Sixty of these are needed a year, to carry satellite antennas on the roof of a field robot. The roof is flat steel sheet only 1.5 mm thick, with a round rubber gasket, 98 mm across and of 0.8 mm fitted thickness, on top. It is reached from below by three M4 x 8 screws on a 44 mm circle. Above, the part takes a post with an 18 mm shoulder and an M10 thread that starts 3 mm below the shoulder, after a relief, and reaches 13 mm down. Post and antenna together stand 149 mm tall, and a branch may push with 50 N at the antenna's rim, 121 mm above the post's foot. Rain must drain off and must not reach the screw holes.

The thin roof is the weak member, so the load has to be spread. A broad round foot does that, and is turned from 6061 bar and anodised.

- **Foot:** 100 mm across. The branch gives 50 N × 0.135 m = 6.8 Nm at the roof, which the foot's rim takes in pressure well outside the screws.
- **Height:** 14 mm in the middle, for the 13 mm of the post's end: 3 mm of relief and 10 mm of thread.
- **Top:** a 60 mm flat seats the post's shoulder. From there a cone falls to a 7 mm rim, and sheds rain.
- **Screws:** three blind M4 threads, 8 mm deep, enter from below. Roof and gasket use 2.3 mm of an 8 mm screw, so 5.7 mm engage. None of the three opens on the weather side.

The lower edge has a 0.5 mm chamfer, which takes off the burr. The gasket ends just inside it.

The model, in FreeCAD:

```python
"""Antenna base."""

from math import cos, radians, sin
import FreeCAD as App
import Part
from FreeCAD import Vector

PITCH = {3: 0.5, 4: 0.7, 5: 0.8, 6: 1, 8: 1.25, 10: 1.5}


def polar(radius, angle):
    return (radius * cos(radians(angle)), radius * sin(radians(angle)))


def circle_of(diameter, count, start=0):
    return [polar(diameter / 2, start + 360 * k / count) for k in range(count)]


BASE_D = 100
BASE_H = 14
BASE_SCREWS = circle_of(44, 3)


def holes(part, diameter, spots, depth):
    return part.cut([Part.makeCylinder(diameter / 2, depth, Vector(x, y, 0)) for x, y in spots])


def tapped(part, size, spots, depth):
    """Blind threads, drilled three pitches deeper."""
    part = holes(part, size, spots, depth)
    return holes(part, round(size - PITCH[size], 1), spots, depth + 3 * PITCH[size])


def turned(points):
    """Revolves a section of (diameter, z) corners about Z."""
    corners = [Vector(d / 2, 0, z) for d, z in points]
    section = Part.Face(Part.makePolygon(corners + corners[:1]))
    return section.revolve(Vector(0, 0, 0), Vector(0, 0, 1), 360)


base = turned([(10, 0), (BASE_D, 0), (BASE_D, 7), (60, BASE_H), (10, BASE_H)])
bottom_edges = [e for e in base.Edges if abs(e.CenterOfMass.z) < 1e-4]
base = base.makeChamfer(0.5, [max(bottom_edges, key=lambda e: e.Length)])
base = tapped(base, 4, BASE_SCREWS, 8)

result = base
Part.show(result)
```
